We need the working surface of a vacuum robot's floor roller. It goes over a plastic tube of 20 mm outside diameter and 147 mm length, and is trapped between two end flanges of 25 mm diameter.

Measure along the tube from its idle end, which is on the robot's right. The suction inlet lies behind the roller, from 60 to 118 mm, so dirt from both ends must be brought toward the middle. The roller's axis runs 20 mm above the floor in a tunnel of 21.5 mm radius. Roller and tunnel float together, and can sink 1.7 mm or rise 5 mm from there. The roller turns at 1,350 rpm, moving rearward at the floor, with 0.06 N m of torque and peaks of 0.15.

It has to sweep grit from hard floors, beat carpet and give little hold to hair. Sixty thousand sets a year.

Natural rubber suits blades that beat carpet and grit some ninety times a second (4 × 1,350 / 60 = 90) and must recover each time.

I make hub and blades one sleeve, 147 mm long. Its 19.5 mm bore stretches over the 20 mm tube and grips it. The hub is 23.2 mm across, so the flanges hold its ends.

Four blades reach a radius of 19.95 mm as moulded. The tube stretches the hub and moves them out by 0.2 mm, to 20.15 mm. So they press lightly on a hard floor, and the floating tunnel can rise with them. They clear the tunnel by 1.35 mm. Each tapers from 2 mm at the root to 1.1 mm at the tip, so the bend spreads along the blade and does not gather at the root.

Each blade is a V, twisted 24° over each half of the length. The ends lead, which moves dirt toward 73.5 mm, inside the inlet's span. Smooth rubber has no bristles for hair to knot round. The sleeve is pressed between two mould halves on a long core.

The part in CadQuery (millimetres):

```python
"""Roller blades. A rubber sleeve whose blades sweep backward to the inlet. The ends of their V lead, which draws dirt to the middle.
The idle end is at z = 0. Seen from the other end, the roller turns anticlockwise."""

import cadquery as cq

STRETCH = 0.975
ROLLER_R = 20
ROLLER_X0 = -89
ROLLER_X1 = 58

ROLLER_L = ROLLER_X1 - ROLLER_X0
TUBE_D = 20
BLADES = 4
BLADE_TWIST = 24

hub = TUBE_D / 2 + 1.6
blade = [(hub - 0.8, -1), (ROLLER_R - 0.05, -0.55), (ROLLER_R - 0.05, 0.55), (hub - 0.8, 1)]

sleeve = cq.Workplane("XY").circle(hub).circle(STRETCH * TUBE_D / 2).extrude(ROLLER_L)
for z, turn in ((0, -BLADE_TWIST), (ROLLER_L / 2, BLADE_TWIST)):
    for k in range(BLADES):
        sleeve = sleeve.union(
            cq.Workplane("XY", origin=(0, 0, z))
            .transformed(rotate=(0, 0, 360 * (k + 0.5) / BLADES - turn / 2))
            .polyline(blade)
            .close()
            .twistExtrude(ROLLER_L / 2, turn)
        )

result = sleeve
```
